- Needed: a carrier for the magnet ring that reports a robot joint's rotor angle, at 3,030 rpm. 1,500 a year.
- Heights start at the shaft shoulder it rests on, z = 0. The shaft's end is 16.95 mm across and 2.5 mm long, with one flat 7.95 mm from the axis. The shaft's own bore is 14 mm, and a 13.4 mm tube, turning at another speed, stands up through it.
- Magnet ring: 30 × 44 × 1.5 mm, bonded. Its top must be at z = 5.5, and nothing else may stand as high.
- Below: a fixed brake plate with its top at z = 1 and a 28 mm bore.
- Above the middle: a second hub, 29 mm across, starts at z = 3 and turns at another speed.
- Outside: fixed wires from radius 24.
- It must come off with a small puller, so that the brake can be changed, and go back at the same angle.

The part has to step round the brake, hold the ring flat and leave a hollow for the other hub. All of that is turning, in free-cutting steel. The bore is turned to 15.6 mm only, which leaves metal for its flat; its final shape and the threads are milled afterwards.

- A sleeve, 27 mm across, drops into the brake plate's 28 mm bore and rests on the shoulder.
- Above it the disc spreads to 45.6 mm, with its underside at z = 1.5, 0.5 mm clear of the plate. Its edge stays 1.2 mm from the wires.
- The ring lies on a seat at z = 4 inside a lip 1 mm high, which centres it and leaves it 0.5 mm proud.
- The middle is hollowed to 30 mm across, down to z = 2.5. The other hub turns there with 0.5 mm all round and below.
- The bore is 17 mm with one flat at 8 mm, so the hub fits one way round only. Removable retaining compound fills the 0.05 mm of play and keeps the hub on its shoulder. That play still lets the hub go back up to 1.5° to either side, not at exactly the same angle, so the rotor's zero angle must be measured again after each refit.
- Two M2.5 holes, 11 mm from the axis, take the puller. It needs a sleeve that passes over the tube and presses on the shaft's rim. Steel threads stand repeated use in 2.5 mm of depth.

The part in FreeCAD (millimetres):

```python
"""Motor encoder hub."""

import math
import FreeCAD as App
import Part
from FreeCAD import Vector

EDGE = 0.3
BREAK = 0.15
GLUE_PLAY = 0.05
HUB_PULLERS = (11, 2, 0)
SHAFT_TOP = 56.5
MOTOR_HUB_SEAT, MOTOR_HUB_FLAT, MOTOR_HUB_Z = 17, 8, 54  # the flat is measured from the axis
MAGNET_RING_Z = 58
MOTOR_RING = (30, 44)
HUB_T, HUB_SLEEVE, HUB_LIP, MOTOR_HUB_D = 1, 27, 1, 45.6


def spots(*circles):
    """The centres of hole circles."""
    return [(radius * math.cos(a), radius * math.sin(a)) for radius, count, first in circles for a in (math.radians(first + 360 * k / count) for k in range(count))]


def chamfered(corners):
    """A closed half section of (diameter, z) or (diameter, z, chamfer), with its chamfers cut."""
    points = []
    for before, (d, z, *size), after in zip(corners[-1:] + corners, corners, corners[1:] + corners[:1]):
        for other in (before, after) if size else ():
            share = size[0] / math.hypot((other[0] - d) / 2, other[1] - z)
            points.append((d + (other[0] - d) * share, z + (other[1] - z) * share))
        if not size:
            points.append((d, z))
    return points


def half_section(corners):
    points = [Vector(d / 2, 0, z) for d, z in chamfered(corners)]
    return Part.Face(Part.makePolygon(points + points[:1]))


def single_d(d, flat):
    x = math.sqrt((d / 2) ** 2 - flat ** 2)
    left, right = Vector(-x, flat, 0), Vector(x, flat, 0)
    arc = Part.Arc(left, Vector(0, -d / 2, 0), right)
    return Part.Face(Part.Wire([arc.toShape(), Part.LineSegment(right, left).toShape()]))


RING_SEAT, HUB_WEB_Z = MAGNET_RING_Z - MOTOR_HUB_Z, SHAFT_TOP - MOTOR_HUB_Z
MOTOR_HUB = [(2 * MOTOR_HUB_FLAT - 0.4, 0), (HUB_SLEEVE, 0, EDGE), (HUB_SLEEVE, HUB_WEB_Z - HUB_T), (MOTOR_HUB_D, HUB_WEB_Z - HUB_T, BREAK), (MOTOR_HUB_D, RING_SEAT + HUB_LIP, BREAK),
             (MOTOR_RING[1] + GLUE_PLAY, RING_SEAT + HUB_LIP, EDGE), (MOTOR_RING[1] + GLUE_PLAY, RING_SEAT), (MOTOR_RING[0], RING_SEAT, BREAK), (MOTOR_RING[0], HUB_WEB_Z),
             (2 * MOTOR_HUB_FLAT - 0.4, HUB_WEB_Z)]

hub = half_section(MOTOR_HUB).revolve(Vector(0, 0, 0), Vector(0, 0, 1), 360)
hub = hub.cut(single_d(MOTOR_HUB_SEAT, MOTOR_HUB_FLAT).extrude(Vector(0, 0, HUB_WEB_Z)))
seat_edges = [e for e in hub.Edges if e.BoundBox.ZMax < 0.01 and e.BoundBox.XMax < MOTOR_HUB_SEAT / 2 + EDGE]
hub = hub.makeChamfer(BREAK, seat_edges)
for x, y in spots(HUB_PULLERS):
    hub = hub.cut(Part.makeCylinder(2.5 / 2, HUB_WEB_Z + 2, Vector(x, y, -1)))

result = hub
Part.show(result)
```
